A line camera looks down on a belt just inside the end of a robot cell. This screen keeps hall light off it and guards the near part of that end. From the floor under the belt's middle, M6 threads on the frame lie at y = −814 (620, 1,120 and 1,560 high), y = 100 (965, 1,100, 1,300 and 1,560), (−380, 680) and (−360, 1,604). The post's face is at y = −840, the header's underside at 1,630, and a neighbouring pane starts at y = 134. The conveyor's side stands at y = −265, with a flange out to −295 whose top is at 717, and the belt needs an opening up to 930, which a separate hood closes down to a slot. A pane below ends at 556, and from y = −296 on it rises to 706 under the conveyor. It is wiped clean and takes a hand's push. 40 a year.

It has to be opaque, stiff and easy to wipe, so it is 2 mm stainless sheet, laser-cut flat and brushed. A clear pane like those round it would let in the light that the camera must not see.

The outline follows its neighbours: 4 mm clear of post, header and panes, and 5 mm clear of the conveyor's side and flange. Beside the belt the edge steps in round the flange, so no gap is left for a hand, and over the belt it is cut away up to 930 mm.

Nine screws hold it, four of them along the free edge at y = 100, which would otherwise flutter and open a gap to the next pane. The holes are 9 mm for M6 screws with wide washers, so the sheet can be shifted to even out the gaps of a welded frame. The corners have a 4 mm radius.

The part in FreeCAD (millimetres):

```python
"""Light shield, drawn flat: x is the brief's y, y the height above the floor, and z runs from the outer face into the cell."""

import FreeCAD as App
import Part
from FreeCAD import Vector

CELL_W = 1880
HOUSING_Z = 1770
POST = 100
INSIDE_W = CELL_W - 2 * POST
HEADER_H = 140
BEARER_TOP = 712
TAB_HOLE = 26
SKIN_T = 2
PANE_HOLE = 9  # wide on an M6, so that the sheet can be shifted
PANE_GAP = 4
GATE_Z = 930  # the opening in the shield, over the product belt
SHIELD_Y, SHIELD_SKIRT_Z, SHIELD_TAB_Z = 130, 560, (620, 1120, 1560)
HEADER_Z = HOUSING_Z - HEADER_H
HEADER_TAB_Y, PANE_BOSS_Z = (-360,), 680  # bosses on the product struts hold the panes beside the belt
SEAM_STILE_Y = (100, 165)
LANE_STILE_Y = (312, 600)
STILES = {  # up or down from the mid rail; where it ends; its screws; its places
    "Upper stile": (1, HEADER_Z, (1300, 1560), SEAM_STILE_Y),
    "Lower stile": (-1, 945, (965, 1100), SEAM_STILE_Y),
    "Lane stile": (-1, 695, (710, 890, 1100), LANE_STILE_Y),
}
SIDE_T = 5
SIDE_FLANGE = 35
BELT_GAP = 10
PRODUCT = {"belt": 500, "struts": (-380, 240)}


def flat_plate(corners, radius, thickness, holes=()):
    """holes: (u, v, diameter)."""
    points = [Vector(u, v, 0) for u, v in corners]
    face = Part.Face(Part.makePolygon(points + points[:1]))
    plate = face.extrude(Vector(0, 0, thickness))
    upright = [e for e in plate.Edges if e.BoundBox.ZLength > thickness / 2]
    plate = plate.makeFillet(radius, upright)
    drills = [Part.makeCylinder(d / 2, thickness + 2, Vector(u, v, -1)) for u, v, d in holes]
    return plate.cut(drills) if drills else plate


PANE_Y, TAB_Y, HEADER_TAB_Z = INSIDE_W / 2 - PANE_GAP, INSIDE_W / 2 - TAB_HOLE, HEADER_Z - TAB_HOLE
STILE_SCREWS, BOSS_SCREWS = [(y, z) for *_, zs, ys in STILES.values() for y in ys for z in zs], [(y, PANE_BOSS_Z) for y in PRODUCT["struts"]]
PANE_SCREWS = [  # each goes into a tab on a post, a rail or the header, into a stile, or into a boss on a strut
    *[(-TAB_Y, z) for z in SHIELD_TAB_Z],
    *[(y, z) for y, z in STILE_SCREWS if y < SHIELD_Y],
    BOSS_SCREWS[0],
    *[(y, HEADER_TAB_Z) for y in HEADER_TAB_Y],
]


def beside_belt(side, top):
    """The edge of a guard down one side of the product conveyor, and round its flange."""
    near, far, low = side * (web(PRODUCT) + 5), side * (web(PRODUCT) + SIDE_FLANGE), BEARER_TOP + 2 * SIDE_T
    return [(near, top), (near, low), (far, low)]


def web(c):
    """From the middle to the outside of a side frame."""
    return c["belt"] / 2 + BELT_GAP + SIDE_T


top, up = HEADER_Z - PANE_GAP, beside_belt(-1, GATE_Z)[::-1]

result = flat_plate(
    [(-PANE_Y, SHIELD_SKIRT_Z), (up[0][0], SHIELD_SKIRT_Z), *up, (SHIELD_Y, GATE_Z), (SHIELD_Y, top), (-PANE_Y, top)],
    4,
    SKIN_T,
    [(y, z, PANE_HOLE) for y, z in PANE_SCREWS],
)
Part.show(result)
```
